- Under a bench balance's sloping panel, this board carries the display and four keys and wires them to the main board. Design its outline and drilling; tracks and chips are laid out separately.
- Datum: middle of the display, x to the right, y up the slope, in mm.
- Four housing bosses meet its upper face at (±42, 22.5) and (±26.5, -37.5). Their pilot holes are 1.75 wide and 7 deep.
- LCD and backlight, 94 x 34, lie centred on the datum. The LCD has 28 pins, 0.6 x 0.3, at 2.54 pitch along x, centred at (0, 18.3). The backlight has two 0.5 square pins at (-49, ±2.5).
- Key switches: x = ±13.25 and ±39.75, y = -37.5. Each has four legs, 0.6 x 0.7, at (±3.25, ±2.25) from its centre.
- Each key takes 4 N.
- Room ends at x = 58.5 (level vial) and y = 28.3 (lift drive).
- Indoors, 10 to 30 °C; 4,000 a year.

The display, backlight and switches all have pins, so one flat board can hold and connect them. I use 1.6 mm FR4, etched, drilled and cut to a plain rectangle.

- **Outline:** 108 x 71 mm, from y = -44 to 27. The left edge lies 5 mm beyond the centres of the backlight's pins. The right edge stays 4.5 mm from the vial, and the upper edge stops short of the lift drive.
- **Screw holes:** 2.5 mm, for 2.2 x 8 mm tapping screws. Through the board, 6.4 mm of screw enters the 7 mm pilots.
- **Key support:** each lower screw sits midway between two keys, 13.25 mm from either. Suppose only the 13 mm strip along the lower edge carried an outer key: 4 x 13.25 = 53 N mm, over (13 - 2.5) x 1.6² / 6 = 4.5 mm³, is 12 MPa. FR4 stands many times that.
- **Pin holes:** 0.9 mm for display and backlight, 1.1 mm for the switches. That leaves about 0.2 mm over each pin's diagonal, for easy insertion and for solder.

The model, in CadQuery:

```python
"""Display board."""

import cadquery as cq

KEY_PITCH = 26.5
KEY_V = -37.5
KEY_X = [(k - 1.5) * KEY_PITCH for k in range(4)]
PCB_T = 1.6
DISPLAY_W = 108
DISPLAY_V = (-44, 27)
DISPLAY_SCREWS = [(s * x, v) for x, v in ((42, 22.5), (KEY_PITCH, KEY_V)) for s in (-1, 1)]
LCD_PINS = 28
LCD_PIN_V = 18.3
LIGHT_PINS = [(-49, -2.5), (-49, 2.5)]
LCD_PIN_X = [(k - (LCD_PINS - 1) / 2) * 2.54 for k in range(LCD_PINS)]
TACT_LEGS = [(x, y) for x in (-3.25, 3.25) for y in (-2.25, 2.25)]

board = (
    cq.Workplane("XY")
    .moveTo(0, sum(DISPLAY_V) / 2)
    .rect(DISPLAY_W, DISPLAY_V[1] - DISPLAY_V[0])
    .pushPoints(DISPLAY_SCREWS)
    .circle(2.5 / 2)
    .pushPoints([(x, LCD_PIN_V) for x in LCD_PIN_X] + LIGHT_PINS)
    .circle(0.9 / 2)
    .pushPoints([(k + x, KEY_V + y) for k in KEY_X for x, y in TACT_LEGS])
    .circle(1.1 / 2)
    .extrude(PCB_T)
)

result = board
```
